A 250 A strip fuse in a home battery hangs on two M8 studs, 61 mm apart, which need an insulating carrier on an earthed steel panel. Measured from the panel, the copper bars lie 25 mm out, each on the 17.9 mm flange of an 8 mm high nut, whose plain end, 13 mm across flats, clamps its stud to the carrier; the studs are hexagon bolts with heads 13 mm across flats and 5.3 mm high, put in from the panel's side, and must not turn as the fuse is tightened. Two M4 screws come through the panel midway between the studs, 24 mm apart across their line. The joints run warm at 200 A and carry up to 58.4 V to earth, so the carrier must not feed a flame; one goes into each of 2,000 batteries a year.

The bars' 25 mm less the 8 mm nut leave 17 mm for the carrier. I mould it in PA6-GF30 V0: it insulates, stays stiff when warm and puts itself out.

A 3 mm plate, 89 × 38 mm, carries two bosses 21 mm across at the root and 20.5 mm at the top, so the plain end of each nut, 15 mm across corners, bears fully there; its flange faces the bar. Each boss is hollow from behind. Its hexagonal pocket narrows to 13.2 mm across flats at the bottom, where it keeps the 13 mm head from turning. The pocket is 14 mm deep, so the live head ends 8.7 mm from the earthed panel, and 3 mm of plastic remain under the nut.

A rib 2.4 mm thick and 8 mm high ties the bosses together. Bosses, rib and pockets have 1° of draft along one axis, so a plain two-part mould without slides makes the holder. Fillets of 0.8 mm ease the roots.

The part in OpenSCAD (millimetres):

```openscad
// Fuse holder.

$fn = 96;

CLEAR_M4 = 4.5;  // clearance hole
HEX_M8 = 13;  // across flats
FUSE_PITCH = 61;
PLASTIC = 3;
DRAFT = 1;
ROOT_R = 0.8;
HOLDER_H = 17;
HOLDER_HOLES = 24;
RIB_H = 8;
RIB_T = 2.4;
BOSS_R = 10.5;
STUD_D = 8.3;
eps = 0.01;

module make_flat(width, height, t, corner) {
    linear_extrude(t)
        offset(r = corner)
            square([width - 2 * corner, height - 2 * corner], center = true);
}

// Half section of a drafted wall with its root fillet; y = 0 is the plate's top.
module drafted_half(half_width, height) {
    steps = 16;
    root_x = half_width + ROOT_R * tan(45 - DRAFT / 2);
    polygon(concat(
        [[0, -PLASTIC / 2], [root_x, -PLASTIC / 2]],
        [for (i = [0 : steps])
            let (a = 270 - i * (90 - DRAFT) / steps)
            [root_x + ROOT_R * cos(a), ROOT_R + ROOT_R * sin(a)]],
        [[half_width - height * tan(DRAFT), height], [0, height]]
    ));
}

module rib() {
    translate([0, 0, PLASTIC])
        rotate([90, 0, 90])
            linear_extrude(FUSE_PITCH, center = true)
                union() {
                    drafted_half(RIB_T / 2, RIB_H);
                    mirror([1, 0]) drafted_half(RIB_T / 2, RIB_H);
                }
}

module boss() {
    translate([0, 0, PLASTIC])
        rotate_extrude()
            drafted_half(BOSS_R, HOLDER_H - PLASTIC);
}

// They keep the studs' heads from turning, and off the panel.
module holder_pocket() {
    flat_r = HEX_M8 / 2 + 0.35;
    depth = HOLDER_H - PLASTIC;
    translate([0, 0, -eps])
        cylinder(
            h = depth + eps,
            r1 = (flat_r + eps * tan(DRAFT)) / cos(30),
            r2 = (flat_r - depth * tan(DRAFT)) / cos(30),
            $fn = 6
        );
}

difference() {
    union() {
        make_flat(FUSE_PITCH + 28, HOLDER_HOLES + 14, PLASTIC, 6);
        rib();
        for (x = [-1, 1] * FUSE_PITCH / 2)
            translate([x, 0, 0]) boss();
    }
    for (x = [-1, 1] * FUSE_PITCH / 2)
        translate([x, 0, 0]) {
            holder_pocket();
            translate([0, 0, -eps])
                cylinder(h = HOLDER_H + 2 * eps, d = STUD_D);
        }
    for (y = [-1, 1] * HOLDER_HOLES / 2)
        translate([0, y, -eps])
            cylinder(h = PLASTIC + 2 * eps, d = CLEAR_M4);
}
```
